A quadcopter's power board is clamped on top of its four arms, and some users fit arms of carbon, which conducts. This plate goes between them. Datum: craft centre, x across, y aft, in mm.

- It must keep the board's underside, at 14.8 V, off the arms.
- M3 screws pass at (±8, ±6), (±15.25, ±15.25) and (±24.8, ±18.6).
- The board's corners are rounded at 7.8 about the outermost screws. Its front and rear edges are hollow, of radius 54, and come to 21.3 from the centre. Its side at -x is hollow too, of radius 22, and comes in to x -26.4; the side at +x is straight. Nothing may show beyond the board.
- Two solder cups, 4.3 across, stick down through this layer at (28.5, ±3.6) and mustn't touch it.
- It carries the clamping force of the screws.
- Beginners fit it, so a wrong way round should be impossible.
- 3,000 a year.

Phenolic laminate insulates, bears clamping without creeping like a soft sheet, and can be routed. A thickness of 1 mm is ample for 14.8 V and adds little to the height of the clamp.

The outline follows the board's hollow ends. Its corners have a radius of 7.6 mm about the outer screws, 0.2 mm inside the board's. At the side the edge is cut back to x 25, which leaves about 1.3 mm to the solder cups. Only the side at +x has cups, but the other needs a cut too: uncut, the plate would reach x -32.4 and show 6 mm beyond the board's hollow side. I make the same cut on both, and at -x it keeps the plate inside the board, by 1.4 mm in the middle and about 0.2 mm at the corners. The plate is then symmetrical about both axes and fits whichever way it is laid. Where the cut uncovers the edge of an arm, the plate's thickness still keeps 1 mm of air under the board.

The twelve screw holes are 3.2 mm, and there is a 2 mm hole in the centre.

The part in build123d (millimetres):

```python
"""Insulating plate."""

import math
from build123d import *

INSULATOR_T = 1
M3_CLEAR = 3.2
STACK_PITCH = 30.5  # flight controller standard, M3
INNER_SCREW = (8, 6)
OUTER_SCREW = (24.8, 18.6)
STACK_SCREW = (STACK_PITCH / 2, STACK_PITCH / 2)
BOARD_END, BOARD_END_R = 21.3, 54
INSULATOR_LOBE_R, INSULATOR_CENTRE_D = 7.6, 2
INSULATOR_WAIST, INSULATOR_WAIST_HALF, INSULATOR_WAIST_R = 25, 4, 3  # clears the plug's pins


def pair(x, y):
    return [(x, y), (-x, y)]


def four(x, y):
    return pair(x, y) + pair(x, -y)


def mirrored(points):
    """The other side of a half outline, in the order that carries on round it."""
    return [(-x, y, radius) for x, y, radius in reversed(points) if x]


CLAMP_SCREWS = four(*INNER_SCREW) + four(*OUTER_SCREW)
POSTS = four(*STACK_SCREW)


def wrapped(circles):
    """An outline of arcs and their common tangents, anticlockwise round circles (x, y, radius). A negative radius is a hollow."""
    tangents = []
    for (x0, y0, r0), (x1, y1, r1) in zip(circles, circles[1:] + circles[:1]):
        heading = math.atan2(y1 - y0, x1 - x0) - math.asin((r1 - r0) / math.hypot(x1 - x0, y1 - y0))
        out = Vector(math.sin(heading), -math.cos(heading))
        tangents.append((Vector(x0, y0) + out * r0, Vector(x1, y1) + out * r1))
    with BuildSketch() as face:
        with BuildLine():
            for (start, end), (onward, _) in zip(tangents, tangents[1:] + tangents[:1]):
                Line(start, end)
                TangentArc(end, onward, tangent=end - start)
        make_face()
    return face.sketch


x, y = OUTER_SCREW
waist = INSULATOR_WAIST + INSULATOR_WAIST_R
side = [
    (0, -BOARD_END - BOARD_END_R, -BOARD_END_R),
    (x, -y, INSULATOR_LOBE_R),
    (waist, -INSULATOR_WAIST_HALF, -INSULATOR_WAIST_R),
    (waist, INSULATOR_WAIST_HALF, -INSULATOR_WAIST_R),
    (x, y, INSULATOR_LOBE_R),
    (0, BOARD_END + BOARD_END_R, -BOARD_END_R),
]
with BuildPart() as plate:
    extrude(wrapped(side + mirrored(side)), amount=INSULATOR_T)
    Hole(INSULATOR_CENTRE_D / 2)
    with Locations(*CLAMP_SCREWS, *POSTS):
        Hole(M3_CLEAR / 2)

result = plate.part
```
